The foot of a robot's lower arm is open at the back, so that its reducer screws can be reached. That opening needs a removable cover through which the cable harness enters.

Taking the shoulder axis as centre, the opening is Ø216. Around it lies a flat machined face out to about Ø260, with six M6 threads, 11 mm deep, equally spaced on Ø232. The harness comes in on the axis through an open rubber grommet: 70 mm inside, made for an 80 mm hole in a 4 mm wall.

The cover turns with the arm through 240°, and the harness presses sideways on the grommet as it bends. Expect dust and splashes; the space behind need not be sealed. We build 1,500 robots a year, with one cover each.

A plain disc does this job. I cut it by laser from 4 mm aluminium 6061-T6, because the grommet's groove is made for a 4 mm wall, then deburr and paint it. Aluminium keeps the moving arm light.

The disc is Ø250, so it stays about 5 mm inside the edge of the machined face and overlaps the opening by 17 mm all round. Six 6.6 mm holes on Ø232 take the M6 screws and leave 5.7 mm of metal to the rim.

The centre hole is 80 mm, as the grommet asks. Between it and the edge of the opening the disc spans 68 mm unsupported. It carries only the side push of the harness, which acts in its own plane, where a disc is stiff. No ribs, folds or gasket are needed.

CAD program (FreeCAD, mm):

```python
"""Shoulder cover."""

import math
import FreeCAD as App
import Part
from FreeCAD import Vector

CENTRE = [(0, 0)]
CLEAR = {3: 3.4, 4: 4.5, 5: 5.5, 6: 6.6, 8: 9, 10: 11, 12: 13.5, 16: 18}


def polar(radius, angle, at=(0, 0)):
    return at[0] + radius * math.cos(math.radians(angle)), at[1] + radius * math.sin(math.radians(angle))


def circle_of(count, d, at=(0, 0), first=0):
    return [polar(d / 2, first + 360 * k / count, at) for k in range(count)]


FOOT_COVER_D, ARM_COVER_THICK = 250, 4
FOOT_COVER_CIRCLE, CABLE_MOUTH = 232, 70

holes = [(circle_of(6, FOOT_COVER_CIRCLE), CLEAR[6]), (CENTRE, CABLE_MOUTH + 10)]

part = Part.makeCylinder(FOOT_COVER_D / 2, ARM_COVER_THICK)
for places, d in holes:
    for x, y in places:
        part = part.cut(Part.makeCylinder(d / 2, ARM_COVER_THICK + 2, Vector(x, y, -1)))

result = part
Part.show(result)
```
